- Beam across a sawing machine's welded frame. It carries the inner ends of two carriage rails and one edge of each saw head's bed plate.
- Datum: floor under the machine's middle; x right, y rearward, z up.
- Side members: inner edges at x ±585, z 235 to 310.
- On top, at z 310: rail pads over x ±(138 to 257), y 130 to 166; bed plates over x ±(263 to 530), up to y 152.
- A floor-standing web, 8 thick, meets it at x 0, y 128, z 235 to 305.
- At its height, blade shrouds reach back to y 125.
- A relay box plate, 80 wide, stands against it at y 168, centred on x -30.
- A 9.5 cable runs along its right half and needs shelter. Earth bonds with M5 screws sit at x ±560, z 272.5, on the front.
- Load: 700 N on each half.
- Abrasive, conductive dust. 30 a year.

The beam needs a flat front, a level top and a sheltered way for a cable. A channel 75 x 40 x 5 gives all three, so I saw it square to 1170 and weld it between the side members.

Its web faces forward at y 128. That gives the floor-standing web a flat face to weld to and leaves 3 to the shrouds. The top flange is 40 wide, so a 36 pad has 2 on each side for its weld. The open side faces the rear: the cable lies inside, and the relay plate is welded across the flange edges.

With 700 N in the middle of a 585 span, the stress is 700 x 585 / 4 / 16,100 = 6 MPa and the sag about 0.02 mm. Strength is ample; the pads and the cable set the section.

S235 welds easily and is painted against the dust. The earth screws go into two M5 threads in the 5 mm web, which gives six turns.

The model, in CadQuery:

```python
"""Rear cross member. Its origin lies at x 0, y 128, z 272.5 from the machine's datum."""

import cadquery as cq

FRAME_W = 1250
CHANNEL_H, CHANNEL_W, CHANNEL_T = 75, 40, 5
CROSS_L = FRAME_W - 2 * CHANNEL_W
FRAME_BOND_X = 560


def channel(length):
    """Channel along X with the back of its web on y = 0."""
    top, end = CHANNEL_H / 2, length / 2
    half = [(0, top), (CHANNEL_W, top), (CHANNEL_W, top - CHANNEL_T), (CHANNEL_T, top - CHANNEL_T)]
    return (
        cq.Workplane("YZ")
        .polyline(half + [(u, -v) for u, v in reversed(half)])
        .close()
        .extrude(end, both=True)
    )


def make_rear_cross_member():
    return (
        channel(CROSS_L)
        .copyWorkplane(cq.Workplane("XZ"))
        .pushPoints([(-FRAME_BOND_X, 0), (FRAME_BOND_X, 0)])
        .hole(5)  # M5 for the earth bonds
    )


result = make_rear_cross_member()
```
